Job: clamp a ball screw's bearings along its journal and stay put under vibration. The journal is threaded M10 x 1.

Zero is the end face of the collar that the nut presses on, flat from diameter 10.5 to 12.85; outward is positive. The journal ends at +9. A fixed rubber seal, 22 mm outside, ends at -0.4. From there to +3.8 the nut turns inside a fixed round recess of 22 mm; beyond that it is in the open. The buyer tightens it with an ordinary open spanner to 6 Nm, about 3 kN, and thrust adds 1 kN.

Locking parts already chosen: an M3 x 3 set screw with a 1.5 mm key, pushing a soft pad, 2.52 in diameter and 1.5 long, onto the journal's thread. The screw must not stand out, and must be reachable once the nut is tight.

3,000 a year, indoors.

A spanner needs flats, and the recess needs something round. I saw 16 mm square bar in S235 and turn its corners to 19 mm, which leaves 1.5 mm all round in the recess. At 8 mm long the nut stays within the journal and stands 4.2 mm out of the recess for the spanner.

The first 2 mm are a 14 mm boss, so the wide part stays 2.4 mm from the seal. Boss and thread are cut in one chucking, which keeps the pressing face square to the thread.

Set screw and pad together need 3 + 1.5 = 4.5 mm of wall. A corner has exactly that, (19 - 10) / 2; a flat has only 3 mm. The cross hole lies 5 mm from the boss face, so the key passes outside the recess. It is tapped M3 for 3.75 mm from the corner, and the rest is reamed to 2.5 mm to grip the pad. Blackening protects it indoors.

CAD program (OpenSCAD, mm):

```openscad
// Lock nut.

$fn = 96;

SHAFT_D = 10;
SEAL_BORE = 14;
ROOT_R = 0.4;  // at turned shoulders
NUT_FLATS = 16;
NUT_D = 19;
NUT_L = 8;
NUT_EDGE = 0.5;
BOSS_D = SEAL_BORE;  // the boss clears the mouth of the seal
BOSS_L = 2;
THREAD_LEAD = 0.2;
SET_D = 3;
SET_PITCH = 0.5;
SET_CORE = SET_D - SET_PITCH;
SET_TAP_DEPTH = 3.75;
SET_Z = (BOSS_L + NUT_L) / 2;
eps = 0.01;

// Turned blank with its boss, root fillet and chamfered bore
module blank() {
    rotate_extrude()
        polygon(concat(
            [[SHAFT_D / 2 + THREAD_LEAD, 0], [BOSS_D / 2, 0]],
            [for (a = [180 : -7.5 : 90])
                [BOSS_D / 2 + ROOT_R + ROOT_R * cos(a),
                 BOSS_L - ROOT_R + ROOT_R * sin(a)]],
            [[NUT_D / 2, BOSS_L],
             [NUT_D / 2, NUT_L - NUT_EDGE],
             [NUT_D / 2 - NUT_EDGE, NUT_L],
             [SHAFT_D / 2 + THREAD_LEAD, NUT_L],
             [SHAFT_D / 2, NUT_L - THREAD_LEAD],
             [SHAFT_D / 2, THREAD_LEAD]]
        ));
}

// Cross hole for the set screw, from its mouth down to the nut's axis
module set_hole() {
    translate([0, 0, -NUT_D / 2])
        cylinder(d = SET_CORE, h = NUT_D / 2);
    translate([0, 0, -SET_TAP_DEPTH])
        cylinder(d = SET_D, h = SET_TAP_DEPTH + 1);
}

difference() {
    intersection() {
        blank();
        translate([-NUT_FLATS / 2, -NUT_FLATS / 2, -eps])
            cube([NUT_FLATS, NUT_FLATS, NUT_L + 2 * eps]);
    }
    // mouth of the cross hole, in a corner
    rotate([0, 0, 45])
        translate([NUT_D / 2, 0, SET_Z])
            rotate([0, 90, 0])
                set_hole();
}
```
